Behind the piston of a small air cylinder, one piece has to do three jobs. It clamps the aluminium piston onto the rod, it keeps a rubber stop ring in place, and it plugs a lip seal to trap air near the end of the return stroke.

From the piston's rear face, a 1/4-28 stud stands out 9 mm. The stop ring lies on that face: 22.2 mm outside, 10.3 mm bore, 1.6 mm thick. It must not be squeezed by the clamping. The lip seal is made for 11.1 mm, with a free lip of 10.6 mm. It should close when it is 16.7 mm from the face, and the stroke ends with it 4 mm away. Trapped air on the other side can push the piston against this piece with 1.4 kN. Tools reach it only from the rear. Quantity: 600 a year.

Clamping comes first. Tightened to 4 N m, the 1/4-28 thread pulls about 3.2 kN, over twice the 1.4 kN that tries to open the joint. It engages 9 mm, 1.4 diameters, with at least 2.1 mm of brass round it.

The foot is a 10.6 mm neck, as long as the stop ring is thick. The neck seats metal to metal on the piston, at about 63 MPa, so the ring isn't clamped. The ring's 10.3 mm bore grips the neck, and the 11.1 mm body above stops it from creeping off.

That body is the plug for the lip seal. With the neck it is 17.5 mm long, the last 1.5 mm narrowing to 10.1 mm so that it enters the free lip without catching it.

With access only from the rear, the drive is a 1/4 in hexagon socket, 4 mm deep, broached in the nose. C360 brass turns, taps and broaches easily, and slides well in rubber.

CAD program (FreeCAD, mm):

```python
"""Cushion spear. The rear cushion sleeve, which is also the piston's nut."""

import FreeCAD as App
import Part
from FreeCAD import Vector
from math import cos, radians, sin, tan

IN = 25.4
UNF_14_D = 6.35  # 1/4-28
POINT = tan(radians(31))  # height of a 118 degree drill point for each mm of radius
MOUTH = 0.3
SOCKET_CHIP_ROOM = 0.4
SLEEVE_D, SLEEVE_L, SLEEVE_NOSE_L, SLEEVE_NOSE = 7 / 16 * IN, 11 / 16 * IN, 1.5, 0.5
BUMPER_T = IN / 16
SPEAR_NECK_D = 10.6  # the bumper grips this neck, behind the spear's shoulder
SPEAR_KEY, SPEAR_SOCKET = IN / 4, 4


def hexagon(across_flats, z):
    r = across_flats / 2 / cos(radians(30))
    points = [Vector(r * cos(radians(60 * i)), r * sin(radians(60 * i)), z) for i in range(6)]
    return Part.Face(Part.makePolygon(points + points[:1]))


def socket_pilot(key):
    """The drill for a broached hexagon socket."""
    return round(key * 1.02 * 20 + 0.49) / 20


def outline(*points):
    """Half the section of a round piece, from (diameter, z) points."""
    corners = [Vector(d / 2, 0, z) for d, z in points]
    return Part.Face(Part.makePolygon(corners + corners[:1]))


def spear_outline():
    """The nose, which leads into the cushion cup, points up."""
    pilot_d = socket_pilot(SPEAR_KEY)
    pilot_end = SLEEVE_L - SPEAR_SOCKET - SOCKET_CHIP_ROOM
    return outline(
        (UNF_14_D + 2 * MOUTH, 0),
        (SPEAR_NECK_D, 0),
        (SPEAR_NECK_D, BUMPER_T),
        (SLEEVE_D, BUMPER_T),
        (SLEEVE_D, SLEEVE_L - SLEEVE_NOSE_L),
        (SLEEVE_D - 2 * SLEEVE_NOSE, SLEEVE_L),
        (pilot_d, SLEEVE_L),
        (pilot_d, pilot_end),
        (UNF_14_D, pilot_end - (pilot_d - UNF_14_D) / 2 * POINT),
        (UNF_14_D, MOUTH),
    )


spear = spear_outline().revolve(Vector(0, 0, 0), Vector(0, 0, 1), 360)
spear = spear.cut(hexagon(SPEAR_KEY, SLEEVE_L).extrude(Vector(0, 0, -SPEAR_SOCKET)))

result = spear
Part.show(result)
```
